The base holds a small desktop robot arm and its receiver board. Datum: the desk surface and the arm's vertical yaw axis.

- Desk: four M3 countersunk screws on a 135 mm circle, at 0, 90, 180 and 270°.
- Yaw: a stock cross horn goes in from below, one arm at −45°, its outer face 1.3 mm up. Hub 7.2 mm; arms 15 mm long, 1.5 mm thick, tapering from 6 to 3.2 mm. Screws of 1.4 × 4 mm pass through the arms at 7.5 mm radius.
- A servo collar turns above the horn, 6.5 mm up.
- Board: 30 × 31 mm, holes for 2 mm screws on a 24 mm square, centred 70.5 mm out at 135°. A module 17 mm wide hangs 7.5 mm below it, drops 3.5 mm to unplug, then slides out radially.
- Tipping moment 0.18 N m when screwed down and the arm is blocked. Loose, the base's weight keeps the arm standing with its 17 g payload out to 160 mm from the yaw axis; for more reach the base is screwed down. The base weighs 70 g at most.
- Footprint within 170 mm square.
- Dry rooms, 10 to 35 °C; 100 a year.

Weight and spread do the work here, so I print the base solid in PLA, flat on the bed: about 47 cm³, or 58 g. A 5 mm plate stays 1.5 mm below the servo collar. Its ring, 114 mm outside and 87 mm inside, puts the nearest tipping edge 57 mm from the axis. Four 19.5 mm spokes join it to a 38 mm hub, and the lugs reach 149 mm across.

The horn's pocket is 2.8 mm deep from below, with 0.15 mm play all round. That sinks the screw heads clear of the desk and leaves 2.2 mm of plastic above the arms. A 4 mm screw passes 1.5 mm of horn and then uses all of that.

The board stands on a tongue between two lugs, on four 5.5 mm posts that rise to 18.6 mm. The module then hangs 6.1 mm above the plate, enough for its 3.5 mm drop, and slides out through the 18.5 mm between posts.

The model, in build123d:

```python
"""Base."""

import math
from build123d import *

HORN_HUB_D, HORN_ROOT_D, HORN_TIP_D, HORN_REACH = 7.2, 6, 3.2, 18  # the horn's hub and arm widths; 18 is a single-arm horn's reach, not used here
CROSS_REACH = 15
HORN_T = 1.5
ARM_HOLE_AT = 7.5
HORN_PLAY = 0.15  # round a horn
LEAD_IN = 0.3
M2_CLEAR = 2.4
PILOT_D, PILOT_DEPTH = 1.6, 6.2  # for the 2 mm thread-forming screws
BASE_T, RING_OD, RING_ID, SPOKE_W, HUB_D = 5, 114, 87, 19.5, 38
LUG_AT, LUG_R, LUG_ROOT_W, LUG_HOLE, LUG_SINK = 67.5, 7, 21, 3.4, 7  # for M3 countersunk desk screws
LUG_ROOT = math.sqrt(RING_OD ** 2 - LUG_ROOT_W ** 2) / 2
YAW_HORN_Z = 1.3  # the cross horn's face lies this far up in the underside, to clear the heads of its screws
CROSS_PILOT_D = 1.1
TONGUE_ANGLE, BOARD_AT = -45, -70.5  # the board stands on the diagonal behind the arm
POST_D, POST_PITCH, POST_TOP = 5.5, 24, 18.6
BOARD_L = 30
BOARD_W = 31
BOARD_R = 2.5
HIGH = (Align.CENTER, Align.CENTER, Align.MAX)


def horn_outline(play=0.0, arms=1, reach=HORN_REACH):
    """A horn seen along its axis, its first arm toward +x."""
    root, tip, end = HORN_ROOT_D / 2 + play, HORN_TIP_D / 2 + play, reach - HORN_TIP_D / 2
    with BuildSketch(mode=Mode.PRIVATE) as outline:
        Circle(HORN_HUB_D / 2 + play)
        with PolarLocations(0, arms):
            Polygon((0, -root), (end, -tip), (end, tip), (0, root), align=None)
        with PolarLocations(end, arms):
            Circle(tip)
    return outline.sketch


def lug_outline():
    """A tapered foot with a round end, along +x."""
    reach = LUG_ROOT - LUG_AT
    slant = math.atan2(LUG_ROOT_W / 2, reach) - math.acos(LUG_R / math.hypot(LUG_ROOT_W / 2, reach))
    x, y = LUG_AT + LUG_R * math.cos(slant), LUG_R * math.sin(slant)
    with BuildSketch(mode=Mode.PRIVATE) as outline:
        with BuildLine():
            Polyline((x, y), (LUG_ROOT, LUG_ROOT_W / 2), (LUG_ROOT, -LUG_ROOT_W / 2), (x, -y))
            ThreePointArc((x, -y), (LUG_AT + LUG_R, 0), (x, y))
        make_face()
    return outline.sketch


pocket, lug = horn_outline(HORN_PLAY, 4, CROSS_REACH), lug_outline()
with BuildPart() as base:
    with BuildSketch():
        Circle(RING_OD / 2)
        with Locations(Rot(0, 0, TONGUE_ANGLE) * Pos(BOARD_AT + BOARD_R, 0)):
            RectangleRounded(BOARD_L + 2 * BOARD_R, BOARD_W, BOARD_R)
        Circle(RING_ID / 2, mode=Mode.SUBTRACT)
        Circle(HUB_D / 2)
        with PolarLocations(0, 4):
            add(lug)
            Rectangle(LUG_ROOT, SPOKE_W, align=(Align.MIN, Align.CENTER))
    extrude(amount=BASE_T)
    with Locations((0, 0, BASE_T)), PolarLocations(LUG_AT, 4):
        CounterSinkHole(LUG_HOLE / 2, LUG_SINK / 2, counter_sink_angle=90)
    # The yaw horn is keyed into the underside and screwed to it by all four arms; its hub comes up through the top
    extrude(Rot(0, 0, TONGUE_ANGLE) * pocket, YAW_HORN_Z + HORN_T, mode=Mode.SUBTRACT)
    chamfer([e for e in base.edges(Select.LAST) if abs(e.bounding_box().max.Z) < 1e-3], LEAD_IN)
    with Locations((0, 0, BASE_T)):
        Hole(HORN_HUB_D / 2 + HORN_PLAY)
        with PolarLocations(ARM_HOLE_AT, 4, TONGUE_ANGLE):
            Hole(CROSS_PILOT_D / 2)
    # Posts for the board
    with Locations(Rot(0, 0, TONGUE_ANGLE) * Pos(BOARD_AT, 0, POST_TOP)), GridLocations(POST_PITCH, POST_PITCH, 2, 2):
        Cylinder(POST_D / 2, POST_TOP - BASE_T, align=HIGH)
        CounterSinkHole(PILOT_D / 2, M2_CLEAR / 2, PILOT_DEPTH + 1, counter_sink_angle=90)

result = base.part
```
